The output shaft of a toy's drive unit, which either turns the toy's wheels or drives a screwdriver bit. Datum: z along the axis towards the output, from the toothed face of a sliding clutch coupling, in mm.

- The coupling (13 diameter, 2.8 thick, with a hub to z 6) must be driven round, yet slide at least 0.9 towards the output under load.
- A 13 N spring, 12.2 outside and 10.4 inside diameter, fills z 2.8 to 11.8 and pushes on this part.
- A knurled steel pin of 2 diameter carries the part and holds it against the spring. It ends at z 7.5. The clutch's gear runs on the same pin, with its face at z 0, and must not touch this part.
- The housing's wall, z 13.6 to 15.2, has a bearing of 10.2 diameter.
- A 5 mm square post or bit enters from the output end down to z 9.6, at any angle, unaided. The post's last 1.7 mm narrow at 30° on each side.
- Torque 0.09 N m, 150 rpm. Quantity: 100,000 a year.

Sliding under load decides the inner end. Three square keys carry the coupling. At a mean radius of 3 mm each takes about 10 N, which is little over 1 MPa on its flank. Greased acetal slides well enough at that and moulds to size. The shoulder at z 7.6 leaves the coupling 1.6 mm to slide, against the 0.9 it needs.

From there a 10 mm body centres the spring, and a 13 mm flange takes its push. The body ends as the journal in the housing's wall.

The socket is two squares, 5.2 mm across, turned 45° to each other. A square post thus fits in eight positions, and pointed ridges at the mouth turn it into the nearest. The pin is pressed into a blind 1.92 mm bore, whose floor sets its depth. A web of 1.7 mm separates it from the socket.

The part in FreeCAD (millimetres):

```python
"""Spindle. Its socket drives the truck, or takes the screwdriver's square bit. Its pin is pressed to the floor of a blind bore."""

from math import radians, tan
import FreeCAD as App
import Part
from FreeCAD import Vector

FINE = 0.5
RIB = 1.4
PLAY = 0.2
KNURL_BITE = 0.08
PIN_D = 2
PIN_Y = 36.3
CLUTCH_Y = 47.3
CLUTCH_W = 4.5
SPINDLE_PIN_L = 23
COUPLING_Y, CLUTCH_FLOAT = CLUTCH_Y + CLUTCH_W, 0.3
DOGS = 6
COUPLING_D = 13
COUPLING_T = 2.8
SPLINE_D = 4.8
SPLINE_W = 1.8
SPLINE_R = 3.7
SPRING_L = 9
SPINDLE_D, SPINDLE_L, SPLINE_L, SQUARE, SQUARE_L = 10, 15, 7.6, 5, 5.6
STAR_MOUTH = 7.6
STAR_LEAD = 2.5
LEAD_ANGLE = 30

AXIS = Vector(0, 0, 0), Vector(0, 0, 1)
draft = tan(radians(FINE))
flange = COUPLING_T + SPRING_L


def drafted_block(x1, x2, width, top, depth):
    """Block from x1 to x2, centred on y, that narrows on all sides from its top down."""
    inset = depth * draft
    y = width / 2
    block = Part.makeWedge(
        x1, 0, -y, -y + inset, x1 + inset,
        x2, depth, y, y - inset, x2 - inset,
    )
    block.rotate(Vector(0, 0, 0), Vector(1, 0, 0), -90)
    block.translate(Vector(0, 0, top))
    return block


profile = [
    (0, CLUTCH_FLOAT),
    (SPLINE_D / 2 - (SPLINE_L - CLUTCH_FLOAT) * draft, CLUTCH_FLOAT),
    (SPLINE_D / 2, SPLINE_L),
    (SPINDLE_D / 2 - (flange - SPLINE_L) * draft, SPLINE_L),
    (SPINDLE_D / 2, flange),
    (COUPLING_D / 2, flange),
    (COUPLING_D / 2, flange + RIB),
    (SPINDLE_D / 2, flange + RIB),
    (SPINDLE_D / 2, SPINDLE_L),
    (0, SPINDLE_L),
]
outline = Part.makePolygon([Vector(x, 0, z) for x, z in profile + profile[:1]])
spindle = Part.Face(outline).revolve(*AXIS, 360)

# Three square keys, on which the coupling slides under load.
key = drafted_block(0, SPLINE_R, SPLINE_W, SPLINE_L, SPLINE_L - CLUTCH_FLOAT)
for k in range(3):
    spindle = spindle.fuse(key.rotated(*AXIS, 120 * k + 180 / DOGS))
spindle = spindle.removeSplitter()

# Two squares; the ridges between their eight corners are pointed at the mouth.
side = SQUARE + 0.2
square = drafted_block(-side / 2, side / 2, side, SPINDLE_L, SQUARE_L + PLAY)
half = STAR_LEAD * tan(radians(LEAD_ANGLE))
mouth = Part.makeCone(STAR_MOUTH / 2 - SPINDLE_L * draft, STAR_MOUTH / 2, SPINDLE_L)
triangle = Part.makePolygon([
    Vector(-SPINDLE_D / 2, -half, SPINDLE_L),
    Vector(-SPINDLE_D / 2, half, SPINDLE_L),
    Vector(-SPINDLE_D / 2, 0, SPINDLE_L - STAR_LEAD),
    Vector(-SPINDLE_D / 2, -half, SPINDLE_L),
])
lead = Part.Face(triangle).extrude(Vector(SPINDLE_D, 0, 0)).common(mouth)
spindle = spindle.cut(square).cut(square.rotated(*AXIS, 45))
for k in range(4):
    spindle = spindle.cut(lead.rotated(*AXIS, 45 * k))

bore = Part.makeCylinder((PIN_D - KNURL_BITE) / 2, PIN_Y + SPINDLE_PIN_L - COUPLING_Y)
spindle = spindle.cut(bore)

result = spindle.removeSplitter()
Part.show(result)
```
